The throttle servo of a drone's engine lies on a flat aluminium plate and has to be held down on it.

Datum: x from the engine's centre plane, y from the servo's shaft, z from the plate's face. The shaft points along x.

- Servo body: x = -16.5 to 11, y = -17 to 6, z = 0 to 12. Thin double-sided tape sticks it to the plate.
- Its lever swings at x = -17 and beyond, about the shaft at z = 6, by 40° each way. Nothing may touch it.
- The lead, 3 mm thick, leaves at the end away from the lever, at y = 2 and z = 7.
- The plate has M3 threads at (4, 13) and (4, -23).
- The servo's peak torque of 0.35 N m on a 12 mm lever pulls up or down with 29 N at mid-travel and 38 N at its ends.
- Oil, petrol vapour and engine vibration.
- 40 a year.

Tape alone would be a poor hold against up to 38 N that changes direction. A cap over the body, screwed down at both ends, holds it by shape.

I sinter it in PA12: the cap is a small box with openings on several sides, and 40 a year do not pay for a mould.

- The pocket has 0.2 to 0.3 mm of play, so a printed part goes over a moulded servo without filing. The tape under the body keeps it from rattling in that play. It may be 0.2 mm thick at most, or the flange stands off the plate.
- The roof is 1.8 mm thick, and the walls across y are 1.7 mm.
- Toward the lever the box continues only from y = -19 to -8. That still catches the body's corner, and leaves the shaft and lever free.
- A slot in the far wall, 4 mm wide and 9 mm high, is open below, so the saddle drops over the lead with its plug on.
- The 3 mm flange takes both M3 screws, 36 mm apart, outside the body.

The model, in build123d:

```python
"""Servo saddle. z from the plate's face, y from the servo's shaft"""

from build123d import *

Z = Vector(0, 0, 1)
ON = (Align.CENTER, Align.CENTER, Align.MIN)
CLEAR = {2.5: 2.9, 3: 3.4, 4: 4.5, 5: 5.5, 6: 6.6}


def facing(point, way):
    return Location(Plane(Vector(point), z_dir=Vector(way)))


THROTTLE_Y = 90
SERVO_H = 12
LEVER_X = -17
SADDLE_SCREWS = [(4, THROTTLE_Y - 5 + s * 18) for s in (1, -1)]


def holes(points, way, d, depth, mode=Mode.SUBTRACT):
    with Locations(*[facing(p, way) for p in points]):
        Cylinder(d / 2, depth, align=ON, mode=mode)


def block(x0, x1, y0, y1, z0, z1, mode=Mode.ADD):
    with Locations(((x0 + x1) / 2, (y0 + y1) / 2, (z0 + z1) / 2)):
        Box(abs(x1 - x0), abs(y1 - y0), abs(z1 - z0), mode=mode)


ends = [(x, y - THROTTLE_Y, 0) for x, y in SADDLE_SCREWS]
with BuildPart() as p:
    block(-4, 14, ends[1][1] - 5, ends[0][1] + 5, 0, 3)
    block(-4, 14, -19, 8, 0, SERVO_H + 2)
    block(LEVER_X - 2, -4, -19, -8, 0, SERVO_H + 2)
    block(LEVER_X + 0.2, LEVER_X + 28.3, -17.3, 6.3, 0, SERVO_H + 0.2, Mode.SUBTRACT)
    holes(ends, Z, CLEAR[3], 3)
    block(0, 15, 0, 4, 0, 9, Mode.SUBTRACT)  # for the servo's lead

result = p.part
```
